Design the flexible gear of a strain wave reducer: 200 external teeth on a rim that an oval bearing bends 7,000 times a minute, with its other end bolted to the housing. Heights are from the host's face, 3 below the housing.

- Bearing: Ø61.34 × 9 before springing, balls at height 28.2, lifting the rim 0.30 at two lobes. Cams come within ±0.015 of that.
- Mating gear: module 0.3, 20°, tips at radius 31.60, from height 20 to 33.
- Housing: Ø110 outside; an Ø95 recess, 1.3 deep with an O-ring, opens downward at height 3; twelve M4 bolts and, midway between, four M3 screws on Ø102.
- Host: an Ø88 spigot from below, and pockets for the M3 screws' button heads, which stand 1.65 below height 0.
- A ring of Ø65 bore turns above height 5; the rim must pass through it while round.

Torque is 65 N m rated, 154 at starts, 278 in a collision. The parts run in grease. The shop can't shot peen. 12,000 a year.

Endless bending asks for thin walls. The rim is about 0.5 mm under the roots, where the wave gives 205,000 × 3 × 0.3 / 30.9² × 0.25 = 48 MPa before notch effects. Barrel and diaphragm are 0.3, with 155 MPa of shear at 278 N m. The knee between them keeps that wall round radii of 1.2 and 1.5.

The bolts lie at Ø102, so the barrel opens into an outward flange 3 thick, with an Ø94.99 spigot to centre it. The diaphragm's top is at 4.2, clear of the turning ring by 0.8.

42CrMo4 forgings come at 38 HRC and are turned, hobbed, tumbled and ground with no later heat, which would move the teeth beyond the cams' ±0.015. The barrel flexes as a cone, so the 11 mm teeth fall away from a crest 6 mm from the open end.

Unpeened roots are the weak point: life at 154 N m has to be tested.

The model, in CadQuery:

```python
"""Flexspline. Flange, spigot, diaphragm, barrel and toothed rim in one spring. It is drawn relaxed and round, as it is cut. The wave generator stands WAVE into
its bore at both lobes and presses the teeth about 0.37 deep into mesh there; between the lobes the rim draws in, and its tips pass 0.15 clear or more."""

import cadquery as cq
from math import atan2, cos, degrees, hypot, pi, radians, sin, tan

HOUSING_D = 110                 # h7 pilot, on flange and outer ring
HOUSING_PCD = 102
HOUSING_BOLTS = 12
HOUSING_HOLE = 4.5              # ISO 273 clearance for M4
EDGE = 0.3                      # chamfer of outside edges
MOUTH = 0.2                     # chamfer of holes
SCREWS = 4
BUTTON_H = 1.65
SCREW_HOLE = 3.4
HOUSING_BOLT_ANGLE = 180 / HOUSING_BOLTS        # from +X
FLANGE_SCREW_ANGLE = 60
MODULE = 0.3
PRESSURE_ANGLE = 20
FLEX_TEETH = 200
FLEX_SHIFT = 5.15               # in the plane of the balls; leaves 0.5 of wall under the roots
HOB_DEPTH = 1.25 * MODULE
HOB_TIP_R = 0.2 * MODULE
CROWN_SLOPE = 0.016             # the barrel bends as a cone, so the teeth fall away from a crest toward the open end
CROWN_BACK_SLOPE = 0.004        # and gently toward the barrel, so that under load they bear on their whole width
CREST_FROM_END = 6
TOOTH_H = 0.5                   # stub teeth
FLEX_ROOT_R = MODULE * (FLEX_TEETH / 2 + FLEX_SHIFT) - HOB_DEPTH
FLEX_TIP_R = FLEX_ROOT_R + TOOTH_H
WAVE_OD = 61.34
WAVE_INNER_W = 7
FLANGE_T = 3
FLANGE_RECESS_D = 88            # H7
FLANGE_PILOT_D = 95             # H6 recess of the outer ring, which centres the flexspline
FLANGE_SPIGOT_H = 1.2           # the diaphragm lies level with its top
SPIGOT_PLAY = 0.01              # of the spigot in the housing's recess
FLANGE_SPIGOT_D = FLANGE_PILOT_D - SPIGOT_PLAY
FLEX_H = 32.7
WALL_T = 0.3                    # of barrel and diaphragm
KNEE_R = 1.2                    # between barrel and diaphragm
HEEL_R = 0.8                    # between diaphragm and flange
TOOTH_W = 11
TOOTH_RAMP = 3
RIM_EDGE = 0.2
INNER_H = 17.5
INNER_LIFT = 2                  # over the outer ring's underside; leaves a running gap of 0.8 over the diaphragm
SPLINE_H = 10.5
CAM_SINK = 1.3                  # its face below the circular spline's
Z_FLANGE = BUTTON_H
Z_OUTER = Z_FLANGE + FLANGE_T
Z_INNER = Z_OUTER + INNER_LIFT
Z_SPLINE = Z_INNER + INNER_H
Z_TOP = Z_SPLINE + SPLINE_H
Z_CAM = Z_TOP - CAM_SINK
Z_BALLS = Z_CAM - WAVE_INNER_W / 2
DECK = FLANGE_T + FLANGE_SPIGOT_H               # heights on the flexspline: top of the diaphragm, plane of the balls, crest of the teeth
BALL_PLANE = Z_BALLS - Z_FLANGE
CREST = FLEX_H - CREST_FROM_END


def polar(r, angle):
    return r * cos(radians(angle)), r * sin(radians(angle))


def circle_of(pcd, count, start=0):
    """Hole centres, evenly spaced."""
    return [polar(pcd / 2, start + 360 * k / count) for k in range(count)]


def from_below(points):
    """The same places, as seen on the underside."""
    return [(x, -y) for x, y in points]


def hobbed_flank(root):
    """One side of a tooth space on +X, as the rolling hob leaves it: three points of the root fillet that its rounded tip cuts, and one past the tooth's tip."""
    a, rolling = radians(PRESSURE_ANGLE), MODULE * FLEX_TEETH / 2
    flat = pi * MODULE / 4 - (HOB_DEPTH - HOB_TIP_R) * tan(a) - HOB_TIP_R / cos(a)
    points = []
    for normal, along in ((90, 0), (2 * PRESSURE_ANGLE, 0), (PRESSURE_ANGLE, 0), (PRESSURE_ANGLE, MODULE)):
        across, down = polar(HOB_TIP_R, normal)
        u, r = flat + across + along * tan(a), root + HOB_TIP_R - down + along
        side = (rolling - r) / tan(radians(normal))
        points.append(polar(hypot(side, r), degrees(atan2(side, r) + (u - side) / rolling)))
    return points


def crown(z):
    """How far the flexspline's teeth stand out at height z, against the plane of the balls."""
    return CROWN_SLOPE * (BALL_PLANE - max(z, CREST)) - CROWN_BACK_SLOPE * max(CREST - z, 0)


HOUSING_HOLES = circle_of(HOUSING_PCD, HOUSING_BOLTS, HOUSING_BOLT_ANGLE)
FLANGE_SCREWS = circle_of(HOUSING_PCD, SCREWS, FLANGE_SCREW_ANGLE)


def tooth_space():
    """What the hob takes out between two teeth, as it follows the crown."""
    sections = []
    for z in (FLEX_H - TOOTH_W - TOOTH_RAMP, CREST, FLEX_H + EDGE):
        left = hobbed_flank(FLEX_ROOT_R + crown(z))
        right = [(x, -y) for x, y in left]
        sections.append(
            cq.Workplane("XY", origin=(0, 0, z))
            .moveTo(*left[0])
            .threePointArc(left[1], left[2])
            .lineTo(*left[3])
            .lineTo(*right[3])
            .lineTo(*right[2])
            .threePointArc(right[1], right[0])
            .close()
            .val()
        )
    return cq.Solid.makeLoft(sections, True)


outside, spigot, recess, bore = HOUSING_D / 2, FLANGE_SPIGOT_D / 2, FLANGE_RECESS_D / 2, WAVE_OD / 2
under, barrel, band, end = DECK - WALL_T, bore + WALL_T, FLEX_H - TOOTH_W, FLEX_TIP_R + crown(FLEX_H - EDGE)
space = tooth_space()
underside = cq.Workplane(cq.Plane(origin=(0, 0, 0), xDir=(1, 0, 0), normal=(0, 0, -1)))

flexspline = (
    cq.Workplane("XZ")
    .moveTo(recess + EDGE, 0)
    .lineTo(outside - EDGE, 0)
    .lineTo(outside, EDGE)
    .lineTo(outside, FLANGE_T - EDGE)
    .lineTo(outside - EDGE, FLANGE_T)
    .lineTo(spigot, FLANGE_T)
    .lineTo(spigot, DECK - EDGE)
    .lineTo(spigot - EDGE, DECK)
    .lineTo(barrel + KNEE_R, DECK)
    .tangentArcPoint((barrel, DECK + KNEE_R), relative=False)
    .lineTo(barrel, band - TOOTH_RAMP)
    .lineTo(FLEX_TIP_R, band)
    .lineTo(FLEX_TIP_R, BALL_PLANE)
    .lineTo(end, FLEX_H - EDGE)
    .lineTo(end - EDGE, FLEX_H)
    .lineTo(bore + RIM_EDGE, FLEX_H)
    .lineTo(bore, FLEX_H - RIM_EDGE)
    .lineTo(bore, under + KNEE_R + WALL_T)
    .tangentArcPoint((bore + KNEE_R + WALL_T, under), relative=False)
    .lineTo(recess - HEEL_R, under)
    .tangentArcPoint((recess, under - HEEL_R), relative=False)
    .lineTo(recess, EDGE)
    .close()
    .revolve(360, (0, 0, 0), (0, 1, 0))
    .copyWorkplane(underside)
    .pushPoints(from_below(HOUSING_HOLES))
    .cskHole(HOUSING_HOLE, HOUSING_HOLE + 2 * MOUTH, 90)
    .pushPoints(from_below(FLANGE_SCREWS))
    .cskHole(SCREW_HOLE, SCREW_HOLE + 2 * MOUTH, 90)
)

# The first tooth lies on +X
spaces = (
    cq.Workplane("XY")
    .polarArray(0, 180 / FLEX_TEETH, 360, FLEX_TEETH)
    .eachpoint(lambda loc: space.moved(loc))
)

result = flexspline.cut(spaces)
```
